A cable bundle of 3.2 mm runs down the hollow shaft of a small robot joint, and it must be held on the axis where it enters, so that turning the joint by up to 170 degrees each way only twists the straight part. Measured from the outer face of the joint's fixed aluminium cover, there is an 11 mm hole on the axis in a 1.2 mm wall; the turning tube, 8 mm outside and lined to a 5.4 mm bore, ends 0.6 mm below the face. Openings for plugs begin 8 mm from the axis on two opposite sides. A cable tie 2.5 mm wide does the holding, and 250 guides are needed a year.

What the cable needs is a fixed point on the axis, just outside a tube that turns. The guide is a ring with one post.

The ring's flange is 15 mm across and 1.6 thick, and stays half a millimetre clear of the plug openings. A collar of 10.8 mm drops 1 mm into the cover's hole and centres it. Inside, the ring is hollowed to 8.8 mm, so it reaches over the tube's end with 0.4 mm of air all round and the cable can't find the moving edge. Its 5.4 mm bore matches the liner, and the edges that the cable touches are rounded.

The post leans in over the bore until its face is 1.8 mm from the axis, so the bundle tied to it lies centred. A slot of 1.4 x 2.8 mm takes the tie, 4 mm above the cover.

The overhanging post would need a slide in a mould; powder printing in PA12 makes it without supports. The ring is bonded to the cover.

CAD program (FreeCAD, mm):

```python
"""Small cable guide. Sits in the eye of a module's cover. The loom is tied to its post on the axis, so that plug and bend stay at rest and only the straight run twists, clear of the tube's rim."""

import math
import FreeCAD as App
import Part
from FreeCAD import Vector


def outline(corners):
    """A polygon through (u, v) or (u, v, corner radius)."""
    points = [Vector(c[0], 0, c[1]) for c in corners]
    bends = []
    for i, c in enumerate(corners):
        p = points[i]
        if len(c) < 3 or not c[2]:
            bends.append((p,))
            continue
        radius = c[2]
        a = (points[i - 1] - p).normalize()
        b = (points[(i + 1) % len(points)] - p).normalize()
        half = a.getAngle(b) / 2
        reach = radius / math.tan(half)
        middle = p + (a + b).normalize() * (radius / math.sin(half) - radius)
        bends.append((p + a * reach, middle, p + b * reach))
    edges = []
    for i, bend in enumerate(bends):
        edges.append(Part.LineSegment(bends[i - 1][-1], bend[0]).toShape())
        if len(bend) == 3:
            edges.append(Part.Arc(*bend).toShape())
    return Part.Face(Part.Wire(edges))


def along_y(sketch, y0, y1):
    """The sketch lies in (x, z)."""
    return sketch.translated(Vector(0, y0, 0)).extrude(Vector(0, y1 - y0, 0))


def turned(profile):
    """Revolves (radius, height) about the z axis."""
    return outline(profile).revolve(Vector(0, 0, 0), Vector(0, 0, 1), 360)


BORE = 6
GUIDE_TIE = 4
BUNDLE = 3.2

r, post = BORE / 2, BUNDLE / 2 + 0.2
guide = turned([(r - 0.3, -0.2, 0.5), (r + 1.4, -0.2), (r + 1.4, -1), (r + 2.4, -1), (r + 2.4, 0), (r + 4.5, 0), (r + 4.5, 1.6), (r - 0.3, 1.6, 1)])
guide = guide.fuse(along_y(outline([(r + 1, 1), (r + 3.5, 1), (r + 3.5, GUIDE_TIE + 2.4), (post, GUIDE_TIE + 2.4, 0.8), (post, GUIDE_TIE - 1.6, 0.8)]), -2, 2)).removeSplitter()
guide = guide.cut(Part.makeBox(1.4, 4, 2.8, Vector(post + 1.4, -2, GUIDE_TIE - 1.4)))

result = guide
Part.show(result)
```
